It joins one end of an AAA cell to the circuit board of a toy's remote; the same part serves both poles.

- Board: 1.6 mm thick, with two 1.3 mm solder holes, 2.1 mm apart. The plane through them is the datum.
- Cell: axis 10.4 mm below the board's underside. A 44.3 mm cell ends 3.05 mm from the datum plane, with an identical contact at its far end. Cells vary from 43.3 to 44.5 mm.
- Force: at least 1.5 N on the shortest cell.
- A plastic pad stands 0.15 mm behind the datum plane, from 4.9 to 11.9 mm below the board, and can take the reaction.
- Cells are pushed in sideways, from the side away from the board, many times over.
- Depth available below the board: 20 mm.
- 1,200,000 a year.

At over a million a year a strip part from a progressive die is the obvious route, and only 3 mm of depth for a lasting spring points to spring steel. I use 0.2 mm strip, 4 mm wide, bent into a hairpin. The back stands along the datum plane against the pad, so the solder carries hardly any spring force. The leaf folds over at 17.6 mm and comes back to a rounded crest on the cell's axis.

Set by 1.5 mm, it presses with about 2.6 N. The leaf is 17.6 - 10.4 = 7.2 mm long, so the stress is 2.6 x 7.2 / (4 x 0.2² / 6) = 700 MPa, well within spring steel. The shortest cell takes 0.5 mm off each end and leaves 2.6 x 1.0 / 1.5 = 1.7 N.

The program draws the contact as formed, with no cell in. Formed to the shape in which a 44.3 mm cell holds it, with its crest 3.05 mm from the datum plane, it would not press on such a cell at all. So the leaf leans 22°, and its crest stands 3.05 + 1.5 = 4.55 mm from the datum plane.

The fold faces the incoming cell, and the leaf still leans 8° once the cell is in. The tail turns back and, with the cell in, stops about 0.4 mm short of the back, which limits overload. Two 1.1 mm tags enter the board; nickel plating lets them take solder.

The part in CadQuery (millimetres):

```python
"""Cell contact, drawn as formed, with no cell in.

x = 0 is the datum plane, with the cell on the +x side; z = 0 is the board's underside, and +z points away from the board.
PANEL_Z, AAA_Z and CONTACT_X count from the remote's own origin.
"""

import math
import cadquery as cq

PANEL_Z, PANEL_T = -4.5, 1.6  # top of its board
AAA_L = 44.3
AAA_Z = -16.5
CONTACT_X, CONTACT_W, CONTACT_T, CONTACT_R, CONTACT_TAG, CONTACT_TAG_PITCH = 25.2, 4, 0.2, 0.8, (1.1, 2.8), 2.1
CONTACT_H, CONTACT_LEAN, CONTACT_TAIL, CONTACT_TAIL_L = 17.6, 22, 41, 3  # a hairpin; its tail turns back at that angle, and is that long from the corner at the crest
CONTACT_SET = 1.5  # a 44.3 mm cell pushes the crest back that far; leaf and tail then stand at 8 and 55 degrees, and the tail ends 0.4 short of the back


def contact_line():
    """Corners of the contact's middle line as (x, z): its back stands on the board at z = 0, and its leaf comes down again on the +x side, to a crest at the height of the cell's axis."""
    slope, back, middle_r = math.radians(CONTACT_LEAN), math.radians(CONTACT_TAIL), CONTACT_R + CONTACT_T / 2
    to_corner, skew = middle_r / math.cos((slope + back) / 2), (back - slope) / 2
    out = CONTACT_X - AAA_L / 2 + CONTACT_SET - CONTACT_T / 2 - middle_r + to_corner * math.cos(skew)
    crest = PANEL_Z - PANEL_T - AAA_Z - to_corner * math.sin(skew)
    fold = out - (CONTACT_H - crest) * math.tan(slope)
    return [(0, -CONTACT_TAG[1]), (0, CONTACT_H), (fold, CONTACT_H), (out, crest), (out - CONTACT_TAIL_L * math.sin(back), crest - CONTACT_TAIL_L * math.cos(back))]


def beside(line, distance):
    """Corners of a line that runs beside the given one, to its left."""
    normals = []
    for (x0, z0), (x1, z1) in zip(line, line[1:]):
        length = math.hypot(x1 - x0, z1 - z0)
        normals.append(((z0 - z1) / length, (x1 - x0) / length))
    corners = []
    for (x, z), (ax, az), (bx, bz) in zip(line, normals[:1] + normals, normals + normals[-1:]):
        scale = distance / (1 + ax * bx + az * bz)
        corners.append((x + scale * (ax + bx), z + scale * (az + bz)))
    return corners


outside = beside(contact_line(), CONTACT_T / 2)
inside = beside(contact_line(), -CONTACT_T / 2)

contact = cq.Workplane("XZ").polyline(outside + inside[::-1]).close().extrude(CONTACT_W / 2, both=True)

# bends
for corners, radius in ((outside, CONTACT_R + CONTACT_T), (inside, CONTACT_R)):
    for x, z in corners[1:-1]:
        contact = contact.edges("|Y").edges(cq.selectors.NearestToPointSelector((x, 0, z))).fillet(radius)

# two solder tags
tag_plane = cq.Workplane("YZ", origin=(0, 0, -CONTACT_TAG[1] / 2))
tags = tag_plane.rarray(CONTACT_TAG_PITCH, 1, 2, 1).rect(*CONTACT_TAG).extrude(1, both=True)
waste = tag_plane.rect(CONTACT_W, CONTACT_TAG[1]).extrude(1, both=True).cut(tags)

result = contact.cut(waste)
```
